One motor behind a robot's elbow bends the wrist through a long tube. We need the gear on the tube's rear end.

The tube's seat is 20.01 mm in diameter, with a key 4 mm wide and 10 mm long that stands 2 mm proud. A sealed ball bearing, size 6804, sits in front. Its inner ring is about 24 mm in outside diameter, and its seals turn separately with the outer ring. Call the back of the inner ring zero and measure rearward. The tube ends at 17 mm. The pinion, with 38 teeth of module 1.5 at 60 mm centres, has its teeth from 7 to 17 mm. Another gear turns from 19 mm on. From 0 to 4 mm, six screw heads circle the tube, and their inner edges are 19 mm from its axis.

The gear should also hold the bearing's place on the tube. It carries 7 N m at peak and runs in grease at 3,300 rpm. Teeth have to be finished without grinding. Plan on 400 a year.

Module 1.5 and 60 mm centres give 42 teeth and a 66 mm tip diameter. The toothed part is 10 mm wide, in line with the pinion and 2 mm clear of the gear behind.

A 7 mm hub fills the distance to the bearing, so the wheel itself spaces the inner ring. At 29 mm in diameter it passes inside the screw heads with 4.5 mm to spare, and the teeth stay 3 mm behind them. Carried on to the bearing at that size, though, the hub's end would be 28 mm across inside its chamfer and overlap the bearing's seal by 2 mm all round, with only the seal's slight recess between them. So the last 1 mm of the hub is turned down to 23 mm, and this lip touches the inner ring alone. Its outer edge is only deburred, because a 0.5 mm chamfer there would halve the 1 mm wide face that meets the ring. The keyway cuts through the lip, but the rest of the lip still holds the ring.

The bore is ground to 19.99 mm, a 0.02 mm press on the tube, and a keyway runs the full 17 mm. If the key took everything, its load would be 7 / 0.01 = 700 N over 2 by 6 mm of straight flank, or 58 MPa.

The material is 42CrMo4 bar, already hardened and tempered. Turning and bore grinding come first and hobbing last, because a quench after hobbing would distort teeth that nobody can grind.

The model, in FreeCAD:

```python
"""Bend wheel. z = 0 is its rear face, level with the tube's end; z = 17 is the hub's end, on the bearing's inner ring."""

import math
import FreeCAD as App
import Part
from FreeCAD import Vector

SNUG = 0.01  # the bore is this much under 20 mm, for a press fit
KEYS = {10: (3, 3, 1.8), 16: (5, 5, 3), 20: (4, 4, 2), 24: (8, 7, 4), 25: (4, 4, 2), 35: (10, 8, 5)}  # DIN 6885 keys by shaft: width, height, depth in the shaft; 20 and 25 are tubes and take a small one
WRIST_MODULE = 1.5
BEND_TEETH = 42
BACKLASH = 0.08


def turned(profile):
    """The profile (radius, height) revolved about the z axis."""
    points = [Vector(r, 0, z) for r, z in profile]
    face = Part.Face(Part.makePolygon(points + points[:1]))
    return face.revolve(Vector(0, 0, 0), Vector(0, 0, 1), 360)


def half_gap(module, teeth, r, backlash):
    """Degrees from the middle of a gap to its flank, at this radius."""
    pitch_r, pressure = module * teeth / 2, math.radians(20)
    roll = math.acos(min(pitch_r * math.cos(pressure) / r, 1))
    return math.degrees((math.pi * module / 2 + backlash) / (2 * pitch_r) - (math.tan(pressure) - pressure) + math.tan(roll) - roll)


def tooth_gap(module, teeth):
    """The gap that is centred on +x."""
    pitch_r = module * teeth / 2
    root, tip = pitch_r - 1.25 * module, pitch_r + 1.2 * module

    def flank(r, side):
        angle = math.radians(side * half_gap(module, teeth, r, BACKLASH))
        return Vector(r * math.cos(angle), r * math.sin(angle), 0)

    radii = [root + (tip - root) * k / 4 for k in range(5)]
    flanks = []
    for side in (1, -1):
        curve = Part.BSplineCurve()
        curve.interpolate([flank(r, side) for r in radii])
        flanks.append(curve.toShape())
    tip_line = Part.makeLine(flank(tip, 1), flank(tip, -1))
    root_line = Part.makeLine(flank(root, -1), flank(root, 1))
    return Part.Face(Part.Wire([flanks[0], tip_line, flanks[1], root_line]))


def cut_teeth(part, module, teeth, low, high):
    """Cuts spur teeth into the part; a tooth points along +x."""
    gap = tooth_gap(module, teeth).translated(Vector(0, 0, low)).extrude(Vector(0, 0, high - low))
    return part.cut([gap.rotated(Vector(0, 0, 0), Vector(0, 0, 1), (k + 0.5) * 360 / teeth) for k in range(teeth)])


def keyway_top(shaft):
    width, height, sunk = KEYS[shaft]
    return shaft / 2 + height - sunk + 0.2


def cut_keyway(part, shaft, low, high):
    """Cuts a hub's keyway, on +x."""
    width = KEYS[shaft][0]
    return part.cut(Part.makeBox(keyway_top(shaft), width, high - low, Vector(0, -width / 2, low)))


def stepped(start, *steps, edge=0.5):
    """An outside of (diameter, up to z) steps, with chamfered edges."""
    points, low = [], start
    for k, (d, high) in enumerate(steps):
        r = d / 2
        points += [(r - edge, low), (r, low + edge)] if k == 0 or steps[k - 1][0] < d else [(r, low)]
        points += [(r, high - edge), (r - edge, high)] if k == len(steps) - 1 or steps[k + 1][0] < d else [(r, high)]
        low = high
    return points


def bored(start, *steps, edge=0.5):
    """A bore of (diameter, up to z) steps, with chamfered mouths."""
    return [(-r, z) for r, z in stepped(start, *[(-d, high) for d, high in steps], edge=edge)]


def tip_d(module, teeth):
    return module * (teeth + 2)


# The hub ends in a lip 23 mm across and 1 mm long, which touches the bearing's inner ring and clears its seal; no chamfer outside, to keep its face wide
outside = [*stepped(0, (tip_d(WRIST_MODULE, BEND_TEETH), 10), (29, 16)), (11.5, 16), (11.5, 17)]
bore = bored(0, (20 - SNUG, 17))

part = turned([*outside, *reversed(bore)])
# Half a tooth round, the seam of the turned faces falls in a tooth gap and in the keyway
part = part.rotated(Vector(0, 0, 0), Vector(0, 0, 1), 180 / BEND_TEETH)
part = cut_teeth(part, WRIST_MODULE, BEND_TEETH, 0, 10)
part = cut_keyway(part, 20, 0, 17)

result = part
Part.show(result)
```
